Inside a ball-shaped robot this piece holds the camera and swings it from level to 45° up. Origin in the middle of the tilt axis: depth forward, x left, z up.

- Bearings: 9.3 mm bores, |x| 30.5 to 33 below and to 35.5 above.
- Pinion: 18 teeth, module 0.6, 25°, axis at depth 12.5, z −17.8, teeth x −26.1 to −29.9.
- Frame's stop shoulders: z −6.9, x 30.5 to 33, from 11.2 to 19 mm ahead of and behind the axis; up to 42 N.
- Visor: bosses end at depth 51, screws (±13, ±24).
- Video board: front face at depth 44, holes (±17, ±17); its 15 mm lens barrel points forward.
- Heat spreader: depth 40.7, screws (±22, 0).
- Laser: 6 mm, crossing depth 51 at z 30.3.
- Lamp lead: passes below z −21.5.
- Harness: 2.6 mm, plugs already on, enters along the axis from the left.

50,000 a year.

The piece is a plate across the front with two arms running back to the axis. PC-ABS is tougher than plain ABS, which the stop pins need. Two slides in the mould form arms, trunnions and teeth.

The 1.8 mm plate screws to the visor. It has a 16.5 mm hole for the lens, a saddle under the laser and a notch for the lamp lead. Bosses behind it hold board and heat spreader.

Trunnions of 9 mm are hollow, with a 6 mm bore. The left one is slotted 2.8 mm wide on top, so the harness is laid in sideways and its plugs never have to pass the bore.

The right arm ends in a sector of a 54-tooth gear, 11 pitches or 73° wide, ample for 45°. The left arm has two 4.9 mm pins at 17 mm radius, set so that one lands at each end of travel. At 42 N and a 3 mm lever a pin sees about 11 MPa.

The part in FreeCAD (millimetres):

```python
"""Camera carrier."""

import math

import FreeCAD as App
import Part
from FreeCAD import Vector

DRAFT = 1
DEEP_DRAFT = 0.6
PLATE = 1.8  # plates inside
LEAD_IN = 0.3
PILOT_D = 1.7
CLEAR_D = 2.5
BOSS_D = 5
BALL_R = 71.5
MODULE, BACKLASH, PRESSURE_ANGLE = 0.6, 0.12, 25
UPRIGHT_IN = 30.5
UPRIGHT_OUT = 33
TRUNNION_D, TRUNNION_BORE, TRUNNION_END, TRUNNION_SLOT, THRUST_D = 9, 6, 35.5, 2.8, 11.6
TILT_RANGE = 45
STOP_R, STOP_D, STOP_ANGLE = 17, 5, 15
SECTOR_TEETH = 54
TILT_MESH_ANGLE = 55
LASER_Z = 29
LASER_D = 6
LASER_FRONT = 58.5
LASER_DIP = 10  # with the head level the dot lies on the floor 0.54 m ahead
HEAD_BOARD_T = 1.2
CARRIER_DEPTH, CARRIER_HALF_H, CARRIER_HOLE_D, CARRIER_NOTCH = 51, 28.5, 16.5, (17, 21.5)
CARRIER_BACK = CARRIER_DEPTH - PLATE
CARRIER_SCREWS = [(sx * 13, sz * 24) for sx in (1, -1) for sz in (1, -1)]
ARM_IN, ARM_OUT, ARM_ROOT_H, ARM_HUB_R = 25.7, 28.7, 25, 11.5
VIDEO_DEPTH = 44
VIDEO_HOLES = 34
VIDEO_BACK = VIDEO_DEPTH - HEAD_BOARD_T
VIDEO_SCREWS = [(sx * VIDEO_HOLES / 2, sz * VIDEO_HOLES / 2) for sx in (1, -1) for sz in (1, -1)]
PROCESSOR_H = 0.9
THERMAL_GAP = 1.2
SPREADER_DEPTH = VIDEO_BACK - PROCESSOR_H - THERMAL_GAP
SPREADER_SCREW_X = 22


def mirrored(half):
    """An outline from its +x half."""
    return half + [(-x, y) for x, y in reversed(half)]


def prism(points, way):
    """A polygon extruded along a vector."""
    return Part.Face(Part.makePolygon(points + points[:1])).extrude(way)


def arc(a, b, c):
    """An edge through three points."""
    return Part.Arc(a, b, c).toShape()


def boss(d, root, tip, draft=DRAFT):
    """A drafted boss or core pin from the point root to the point tip, d across at its tip."""
    height = (tip - root).Length
    return Part.makeCone(d / 2 + height * math.tan(math.radians(draft)), d / 2, height, root, tip - root)


def rib(xs, zs, root, tip, draft=DRAFT):
    """A drafted rib or pocket along y, from the level root down to the level tip, spanning xs and zs at its tip."""
    grow = (root - tip) * math.tan(math.radians(draft))
    return Part.makeWedge(xs[0], tip, zs[0], zs[0] - grow, xs[0] - grow,
                          xs[1], root, zs[1], zs[1] + grow, xs[1] + grow)


def bore(d, mouth, floor, lead_in=LEAD_IN, draft=0):
    """A cored hole from the point mouth to the point floor, with a lead-in at its mouth."""
    r, depth = d / 2, (floor - mouth).Length
    way = (floor - mouth) * (lead_in / depth)
    height = depth - lead_in
    if draft:
        taper = height * math.tan(math.radians(draft))
        pin = Part.makeCone(r, r - taper, height, mouth + way, way)
    else:
        pin = Part.makeCylinder(r, height, mouth + way, way)
    return Part.makeCone(r + lead_in, r, lead_in, mouth, way).fuse(pin)


def pilot(mouth, floor, d=PILOT_D):
    """A drafted hole for a thread-forming screw."""
    return bore(d + 0.05, mouth, floor, draft=DEEP_DRAFT)


def gear_sector(teeth, rotation, first, last):
    """A sector of an involute spur gear in the YZ plane, with its teeth first to last counted from the angle rotation."""
    pitch = MODULE * teeth / 2
    base, tip, root = pitch * math.cos(math.radians(PRESSURE_ANGLE)), pitch + MODULE, pitch - 1.25 * MODULE

    def involute(r):
        angle = math.acos(min(base / r, 1))
        return math.degrees(math.tan(angle) - angle)

    def half(r):
        return 90 / teeth - math.degrees(BACKLASH / 4 / pitch) + involute(pitch) - involute(r)

    def point(r, angle):
        return Vector(0, r * math.cos(math.radians(angle)), r * math.sin(math.radians(angle)))

    start = rotation + (first - 0.5) * 360 / teeth
    end = rotation + (last + 0.5) * 360 / teeth
    edges = [Part.LineSegment(Vector(0, 0, 0), point(root, start)).toShape()]
    angle = start
    for k in range(first, last + 1):
        middle = rotation + k * 360 / teeth
        rise, fall = [[point(r, middle + side * half(r)) for r in (root, pitch, tip)] for side in (-1, 1)]
        edges += [
            arc(point(root, angle), point(root, (angle + middle - half(root)) / 2), rise[0]),
            arc(*rise),
            arc(rise[2], point(tip, middle), fall[2]),
            arc(*fall[::-1]),
        ]
        angle = middle + half(root)
    edges.append(arc(point(root, angle), point(root, (angle + end) / 2), point(root, end)))
    edges.append(Part.LineSegment(point(root, end), Vector(0, 0, 0)).toShape())
    return Part.Face(Part.Wire(edges))


def laser_rise(depth):
    """How far the laser's axis lies above its nose at this depth."""
    return (LASER_FRONT - depth) * math.tan(math.radians(LASER_DIP))


def between_arms():
    """The drafted room between the carrier's arms."""
    return rib((-ARM_IN, ARM_IN), (-BALL_R, BALL_R), BALL_R, -CARRIER_BACK, DEEP_DRAFT)


lower, upper = math.radians(STOP_ANGLE), math.radians(TILT_RANGE - STOP_ANGLE)
stops = [(-STOP_R * math.cos(lower), -STOP_R * math.sin(lower)), (STOP_R * math.cos(upper), STOP_R * math.sin(upper))]
mesh = 180 + TILT_MESH_ANGLE

# Arms: the left one has a tail for the upper stop, the right one the gear sector
web = prism([Vector(-ARM_OUT, y, z) for y, z in (
    (-CARRIER_DEPTH, -ARM_ROOT_H / 2), (0, -ARM_HUB_R + 0.1), (0, ARM_HUB_R - 0.1), (-CARRIER_DEPTH, ARM_ROOT_H / 2))],
    Vector(2 * ARM_OUT, 0, 0))
hub = Part.makeCylinder(ARM_HUB_R, 2 * ARM_OUT, Vector(-ARM_OUT, 0, 0), Vector(1, 0, 0))
end = Vector(0, *stops[1])
along = end * ((STOP_D + 4) / 2 / STOP_R)
across = Vector(0, -along.z, along.y)
tail = Part.Face(Part.Wire([
    Part.LineSegment(across, end + across).toShape(),
    arc(end + across, end + along, end - across),
    Part.LineSegment(end - across, across * -1).toShape(),
    Part.LineSegment(across * -1, across).toShape(),
])).extrude(Vector(ARM_OUT, 0, 0))
sector = gear_sector(SECTOR_TEETH, mesh, -2, 8).extrude(Vector(-ARM_OUT, 0, 0))
carrier = web.multiFuse([hub, tail, sector]).removeSplitter()
carrier = carrier.cut(between_arms())

# Plate, with a saddle for the laser and a notch for the lamp lead
outline = mirrored([(19, -CARRIER_HALF_H), (ARM_IN, -ARM_ROOT_H / 2), (ARM_IN, ARM_ROOT_H / 2), (19, CARRIER_HALF_H)])
plate = prism([Vector(x, -CARRIER_DEPTH, z) for x, z in outline], Vector(0, PLATE, 0))
saddle = Part.makeCylinder(LASER_D / 2 + 0.1, PLATE,
                           Vector(0, -CARRIER_DEPTH, LASER_Z + laser_rise(CARRIER_DEPTH)), Vector(0, 1, 0))
notch_h = 2 * (CARRIER_HALF_H - CARRIER_NOTCH[1])
notch = Part.makeBox(CARRIER_NOTCH[0], PLATE, notch_h,
                     Vector(-CARRIER_NOTCH[0] / 2, -CARRIER_DEPTH, -CARRIER_HALF_H - notch_h / 2))
notch = notch.makeFillet(2, [e for e in notch.Edges
                             if e.BoundBox.YLength > PLATE / 2 and e.CenterOfMass.z > -CARRIER_HALF_H])
carrier = carrier.fuse(plate.cut(saddle).cut(notch)).removeSplitter()
carrier = carrier.cut(bore(CARRIER_HOLE_D, Vector(0, -CARRIER_BACK, 0), Vector(0, -CARRIER_DEPTH, 0)))
for places, top in ((VIDEO_SCREWS, VIDEO_DEPTH), ([(SPREADER_SCREW_X, 0), (-SPREADER_SCREW_X, 0)], SPREADER_DEPTH)):
    for x, z in places:
        carrier = carrier.fuse(boss(BOSS_D, Vector(x, -CARRIER_BACK, z), Vector(x, -top, z)))
        carrier = carrier.cut(pilot(Vector(x, -top, z), Vector(x, -CARRIER_DEPTH, z)))
for x, z in CARRIER_SCREWS:
    carrier = carrier.cut(bore(CLEAR_D, Vector(x, -CARRIER_BACK, z), Vector(x, -CARRIER_DEPTH, z)))

# Hollow trunnions, greased; the left one is slotted, to lay the harness in
shoulder = UPRIGHT_IN - 0.2
for side in (1, -1):
    way = Vector(side, 0, 0)
    thrust = Part.makeCylinder(THRUST_D / 2, shoulder - ARM_OUT, way * ARM_OUT, way)
    journal = Part.makeCone(TRUNNION_D / 2, TRUNNION_D / 2 - 0.06, TRUNNION_END - LEAD_IN - shoulder, way * shoulder, way)
    nose = Part.makeCone(TRUNNION_D / 2 - 0.06, TRUNNION_D / 2 - 0.4, LEAD_IN, way * (TRUNNION_END - LEAD_IN), way)
    carrier = carrier.multiFuse([thrust, journal, nose]).removeSplitter()
    carrier = carrier.cut(boss(TRUNNION_BORE, way * TRUNNION_END, way * ARM_IN, DEEP_DRAFT))
slot = rib((-TRUNNION_SLOT / 2, TRUNNION_SLOT / 2), (0, ARM_HUB_R + 1), TRUNNION_END, ARM_IN, DEEP_DRAFT)
carrier = carrier.cut(slot.rotated(Vector(0, 0, 0), Vector(0, 0, 1), -90))
for y, z in stops:
    carrier = carrier.fuse(boss(STOP_D - 0.1, Vector(ARM_OUT, y, z), Vector(UPRIGHT_OUT, y, z), DEEP_DRAFT))

result = carrier.removeSplitter()
Part.show(result)
```
